One shaft for a 1 kW servo motor, please; z = 0 is the mounting face, and the output end is at z = 55.

Output: 22 h6 back to z = 5, a key 8 x 7 x 40 starting 5 mm from the end, and an M6 thread 20 mm deep. A 25 mm lip seal runs between z = 3 and -4. A 25 mm bearing sits from z = -8 to -23, held by a 1.2 mm retaining ring in front. The rotor core, bore 36 mm with a 5 mm key tab 1.8 mm deep, lies from z = -31 to -76, with a 3 mm ring of 35.95 mm bore pressed on at each end. Each ring has a recess in its front face, 54 mm across and 0.5 mm deep; the front one takes the shaft's shoulder. A 17 mm bearing sits from z = -93 to -105. The encoder's hub has a 9 mm bore that ends at z = -129, with an M4 screw and a flat that sets its angle.

It carries 14.3 N m, 490 N sideways at z = 30 and 150 N endways, at up to 3000 rpm. 10,000 a year.

The neighbours fix most diameters, so the work is in the order of the steps and in the fits. Everything grows toward one collar, 40 mm across and ending at z = -28.5. The front bearing goes on from the output end, and rings, core and rear bearing from the other. The collar stops the front ring.

In the 21.4 mm relief at z = 5, 490 N on 25 mm gives 13 MPa in bending and the torque 7 MPa. At the front bearing the bending stays under 15 MPa, so plain C45 is ample, without hardening.

It is turned from bar, and all fits but the core's seat are ground between 60° centres cut in both threaded ends. Reliefs 0.3 mm deep let the wheel run out at the shoulders. The core's seat is 36.04 mm: 0.04 mm tight on the core and 0.09 mm on the rings. Its keyway runs out to the rear, so the core can slide on.

The encoder's flat, 3.7 mm from the axis, lies in line with both keyways.

CAD program (FreeCAD, mm):

```python
"""Shaft."""

import math

import FreeCAD as App
import Part
from FreeCAD import Vector

NOSE = 0.4
PITCH = {2.5: 0.45, 3: 0.5, 4: 0.7, 6: 1}
FRONT_BEARING, FRONT_BEARING_Z = (25, 52, 15), -23  # 6205
OIL_SEAL = (25, 40, 7)
REAR_BEARING, REAR_BEARING_Z = (17, 40, 12), -105  # 6203
SHEETS = 90
SHEET_T = 0.5
STACK = SHEETS * SHEET_T
CORE_FRONT = -31
CORE_REAR = CORE_FRONT - STACK
CORE_SEAT, PRESS_FIT, CORE_KEY = 36, 0.04, (5, 2)
RING_T = 3
RING_RECESS = (54, 0.5)
SHAFT_END, SHAFT_D, SHOULDER_Z = 55, 21.99, 5
KEY, KEY_OFFSET, KEYWAY_DEPTH = (8, 7, 40), 5, 4
KEY_Z = SHAFT_END - KEY_OFFSET - KEY[2] / 2
KEY_FLOOR = round(SHAFT_D) / 2 - KEYWAY_DEPTH
END_THREAD = (6, 20)
STUB_D, STUB_END, STUB_THREAD = 9, -129, (4, 10.5)  # encoder seat
STUB_FLAT = (3.7, 7)  # from the axis, and length: in line with the keyways, it clocks the encoder's disc to the magnets
RELIEF_W, RELIEF_DEPTH = 1.3, 0.3
SNAP_GROOVE_D = 23.9
SNAP_Z = FRONT_BEARING_Z + FRONT_BEARING[2]
SHAFT_STEPS = [
    (SHAFT_D, SHOULDER_Z),
    (OIL_SEAL[0] - 0.05, SNAP_Z + RELIEF_W),
    (FRONT_BEARING[0] + 0.01, FRONT_BEARING_Z),
    (31, -25),
    (40, CORE_FRONT + RING_T - RING_RECESS[1]),
    (CORE_SEAT + PRESS_FIT, CORE_REAR - RING_T - 1),
    (22, REAR_BEARING_Z + REAR_BEARING[2]),
    (REAR_BEARING[0] + 0.01, REAR_BEARING_Z - 1),
    (13, -113),
    (STUB_D - 0.02, STUB_END),
]
KEYWAYS = [(KEY[0] - 0.02, KEY_FLOOR, KEY_Z, KEY[2]), (CORE_KEY[0], CORE_SEAT / 2 - CORE_KEY[1], CORE_REAR + STACK / 2 - 3.5, STACK + 6 + CORE_KEY[0])]
COLLAR, KNURLED = 4, 5  # the largest step, and the seat of the core and its rings
GROUND = (0, 1, 2, 7, 9)
RELIEFS = [(0, SHOULDER_Z), (2, FRONT_BEARING_Z)] + [(k, SHAFT_STEPS[k - 1][1] - RELIEF_W) for k in (7, 9)]


def section(corners):
    """Half a section through the axis, from corners (r, z) or (r, z, radius)."""
    points = [Vector(c[0], 0, c[1]) for c in corners]
    edges, last = [], points[0]
    for i in range(1, len(points)):
        p = points[i]
        if len(corners[i]) > 2:
            radius = corners[i][2]
            u = (points[i - 1] - p).normalize()
            v = (points[(i + 1) % len(points)] - p).normalize()
            half = u.getAngle(v) / 2
            start = p + u * (radius / math.tan(half))
            middle = p + (u + v).normalize() * (radius / math.sin(half) - radius)
            end = p + v * (radius / math.tan(half))
            edges += [Part.makeLine(last, start), Part.Arc(start, middle, end).toShape()]
            last = end
        else:
            edges.append(Part.makeLine(last, p))
            last = p
    edges.append(Part.makeLine(last, points[0]))
    return Part.Face(Part.Wire(edges))


def revolved(corners):
    return section(corners).revolve(Vector(0, 0, 0), Vector(0, 0, 1), 360)


def blind_hole(d, depth, drill, drill_depth, point=0.3):
    """A thread or seat of d, on the hole of its drill, from z = 0 down."""
    return revolved([(0, 0), (d / 2, 0), (d / 2, -depth), (drill / 2, -depth), (drill / 2, -drill_depth), (0, -drill_depth - point * drill)])


def tapped(d, depth):
    return blind_hole(d, depth, d - PITCH[d], depth + 3 * PITCH[d])


def shaft_contour(side, stock=0):
    """Corners (r, z) from one end up to the collar: side 1 is the output end, -1 the encoder's. Ground steps may keep stock."""
    ends = [SHAFT_END] + [z for _, z in SHAFT_STEPS]
    corners, last = [], 0
    for k in range(COLLAR + 1) if side > 0 else range(len(SHAFT_STEPS) - 1, COLLAR - 1, -1):
        r, z = SHAFT_STEPS[k][0] / 2, ends[k if side > 0 else k + 1]
        more = stock * (k in GROUND)
        radial, axial = [(1, 1), (0.3, 1), (0.1, 0.3)][k] if k < 3 else (0.4, 1) if k in (*GROUND, KNURLED) else (0.3, 0.3)
        shoulder = r - radial - last
        if shoulder < NOSE:
            corners.append((last, z + side * shoulder * axial / radial))
        else:
            corners += [(last, z) if k - side in GROUND else (last, z, NOSE)] * bool(last) + [(r - radial, z)]
        corners.append((r + more, z - side * axial * (1 + more / radial)))
        last = r + more
    return corners


def slot(width, floor, z, length):
    """A keyway's round-ended slot along the shaft, from its floor out."""
    r, half = width / 2, (length - width) / 2
    a, b = Vector(-r, floor, z - half), Vector(-r, floor, z + half)
    c, d = Vector(r, floor, z + half), Vector(r, floor, z - half)
    wire = Part.Wire([
        Part.makeLine(a, b),
        Part.Arc(b, Vector(0, floor, z + length / 2), c).toShape(),
        Part.makeLine(c, d),
        Part.Arc(d, Vector(0, floor, z - length / 2), a).toShape(),
    ])
    return Part.Face(wire).extrude(Vector(0, 5, 0))


shaft = revolved([(0, SHAFT_END), *shaft_contour(1), *shaft_contour(-1)[::-1], (0, STUB_END)])
for d, z in [(SHAFT_STEPS[k][0] - 2 * RELIEF_DEPTH, z) for k, z in RELIEFS] + [(SNAP_GROOVE_D, SNAP_Z)]:
    shaft = shaft.cut(revolved([(d / 2, z), (d / 2 + 1, z), (d / 2 + 1, z + RELIEF_W), (d / 2, z + RELIEF_W)]))
for width, floor, z, length in KEYWAYS:
    shaft = shaft.cut(slot(width, floor, z, length))
shaft = shaft.cut(Part.makeBox(STUB_D, 2, STUB_FLAT[1], Vector(-STUB_D / 2, STUB_FLAT[0], STUB_END)))
for end, (d, depth) in (
    (App.Placement(Vector(0, 0, SHAFT_END), App.Rotation()), END_THREAD),
    (App.Placement(Vector(0, 0, STUB_END), App.Rotation(Vector(1, 0, 0), 180)), STUB_THREAD),
):
    shaft = shaft.cut(tapped(d, depth).transformed(end.toMatrix()))
    # 60 degree centre, for turning and grinding
    height = 1.25 / math.tan(math.radians(30))
    centre = Part.makeCone(d / 2 - 0.5, d / 2 + 0.75, height, Vector(0, 0, -height))
    shaft = shaft.cut(centre.transformed(end.toMatrix()))

result = shaft.removeSplitter()
Part.show(result)
```
